The switch box of a pool robot is open below and must be closed for good against 2 m of water, with its cable coming out. Its opening is a rounded rectangle, 74.6 × 33.6 mm with corners of 5.8 mm radius, with a narrow step, 0.8 mm wide, facing down as datum; the box's skirt goes on 3.6 mm below that step. The cable, 3.6 mm thick, leaves 7.5 mm from the middle along the length and passes an 11.4 mm hole in a shell roof that starts 4 mm below the step and is 3.2 mm thick. Nobody will need to open the box again; 50,000 a year.

A box that is never reopened can be sealed with poured resin, which needs no screws or gasket. The tray is shaped to hold that resin.

Its 1.6 mm floor fits inside the skirt with 0.05 mm to spare and rests on the step, so the water pushes it tighter. Over a 32 mm span, 0.02 MPa gives 0.75 × 0.02 × (32/1.6)² = 6 MPa, little for polycarbonate.

A 1.2 mm wall runs round the underside, 2.4 mm inside the skirt. Together they form a moat 2 mm deep over the seam. Round the cable a cup, 11 mm outside and 7 mm inside, reaches through the shell's hole; the cable's own hole is only 3.65 mm, so resin does not run through. Moat and cup open the same way, so both are filled in one go with the box upside down. All walls draw in one direction, and the mould needs no slides.

CAD program (CadQuery, mm):

```python
"""Switch tray. Shuts the box from below. The moat and the lead's cup both open downward, and are filled with the box upside down.

The box's step is at z = 161, the cable runs along the z axis, and the middle of the opening is at x = -7.5."""

import math
import cadquery as cq

DRAFT = 1
BOX_X = -7.5
BOX_L = 77
BOX_W = 36
BOX_RIM_Z = 161
SKIRT_Z, SKIRT_T, TRAY_T, MOAT_W = 157.4, 1.2, 1.6, 2.4  # the seam between skirt and tray lies at the bottom of a moat of resin
NIPPLE_D = 11
NIPPLE_BORE = 7
NIPPLE_Z = 151
LEAD_D = 3.6


def tan(degrees):
    return math.tan(math.radians(degrees))


def box_outline(grow=0):
    return cq.Sketch().rect(BOX_L + 2 * grow, BOX_W + 2 * grow).vertices().fillet(7 + grow)


def drafted(z0, z1, draft=DRAFT, offset=0):
    """A prism of box_outline(offset) at z0, whose sides lean in toward z1."""
    end = box_outline(offset - abs(z1 - z0) * tan(draft))
    return (
        cq.Workplane("XY", origin=(BOX_X, 0, z0))
        .placeSketch(box_outline(offset), end.moved(cq.Location(cq.Vector(0, 0, z1 - z0))))
        .loft(ruled=True)
    )


floor = BOX_RIM_Z - TRAY_T

nipple_lean = (floor - NIPPLE_Z) * tan(DRAFT)
nipple = (
    cq.Workplane("XZ")
    .polyline([
        (NIPPLE_BORE / 2, floor),
        (NIPPLE_D / 2, floor),
        (NIPPLE_D / 2 - nipple_lean, NIPPLE_Z),
        (NIPPLE_BORE / 2 + nipple_lean, NIPPLE_Z),
    ])
    .close()
    .revolve(360, (0, 0, 0), (0, 1, 0))
)

# A cored hole with a lead-in at the floor.
lead_r = (LEAD_D + 0.05) / 2
lead_hole = (
    cq.Workplane("XZ")
    .polyline([
        (0, floor),
        (lead_r + 0.35, floor),
        (lead_r, floor + 0.35),
        (lead_r, BOX_RIM_Z),
        (0, BOX_RIM_Z),
    ])
    .close()
    .revolve(360, (0, 0, 0), (0, 1, 0))
)

result = (
    drafted(BOX_RIM_Z, floor, DRAFT, -SKIRT_T - 0.05)
    .union(drafted(floor, SKIRT_Z, DRAFT, -SKIRT_T - MOAT_W))
    .cut(drafted(floor, SKIRT_Z, -DRAFT, -2 * SKIRT_T - MOAT_W))
    .union(nipple)
    .cut(lead_hole)
)
```
